- Holds two rubber buffers that catch a lift carriage if it overruns its top position.
- It hangs under a steel-framed robot's aluminium flange, whose underside is the datum. The flange can take M8 threads 17 mm deep.
- Buffers: 40 mm across, 30 high, with M8 studs 13 long, 70 mm apart. Their free faces must be 108 mm below the flange.
- The lift can push with 25 kN, shared by two such stops.
- Measured across the row of buffers, a bellows leaves 60 mm free on one side of their centre line. On the other side rail blocks, 22 mm away, rise to 90 mm below the flange.
- Dry air; hit rarely.
- 24 a year.

The buffers' height and the stopping point leave 78 mm to fill below the flange. A solid block fills it and sends the force straight up in compression: 12.5 kN on 40 x 160 mm is 2 MPa. A bent bracket would have to carry the same force in bending.

I saw it from 6061 bar and mill it. The 40 mm width matches the buffers, so each is backed over its whole face, and it stays 2 mm inside the line of the rail blocks. The studs screw into two threads in the underside.

The block's own M8 screws go in outside the buffers, 68 mm either side of the middle, so it can come down with the buffers still on. Their heads are sunk 33 mm. That leaves 45 mm under the head, and an M8 x 60 screw reaches 15 mm into the flange.

CAD program (CadQuery, mm):

```python
"""Stop block. Carries a pair of buffers, and passes their force straight into the flange. z points up, and the flange's underside lies at z = 830."""

import cadquery as cq

# M8 screw
M8, PITCH, CORE, CLEAR, BORE = 8, 1.25, 6.8, 9, 14
LIFT = 350
OVERTRAVEL = 12
FLANGE_Z = 830
BUFFER_H = 30
BUFFER_PAIR = [(0, -35), (0, 35)]
STOP_BLOCK, STOP_BLOCK_SCREWS, STOP_BLOCK_SEAT = (40, 160, 4), [(0, -68), (0, 68)], 45
CARRIAGE_TOP = 360
STOP_BLOCK_Z = CARRIAGE_TOP + LIFT + OVERTRAVEL + BUFFER_H

width, length, corner = STOP_BLOCK
height = FLANGE_Z - STOP_BLOCK_Z

part = (
    cq.Workplane("XY", origin=(0, 0, STOP_BLOCK_Z))
    .rect(width, length)
    .extrude(height)
    .edges("|Z")
    .fillet(corner)
)

# Blind threads, two diameters deep, with the tap drill running on below them.
part = (
    part.faces("<Z")
    .workplane()
    .pushPoints(BUFFER_PAIR)
    .hole(M8, 2 * M8)
    .faces("<Z")
    .workplane()
    .pushPoints(BUFFER_PAIR)
    .hole(CORE, 2 * M8 + 2.5 * PITCH)
)

part = (
    part.faces("<Z")
    .workplane()
    .pushPoints(STOP_BLOCK_SCREWS)
    .cboreHole(CLEAR, BORE, height - STOP_BLOCK_SEAT)
)

result = part
```
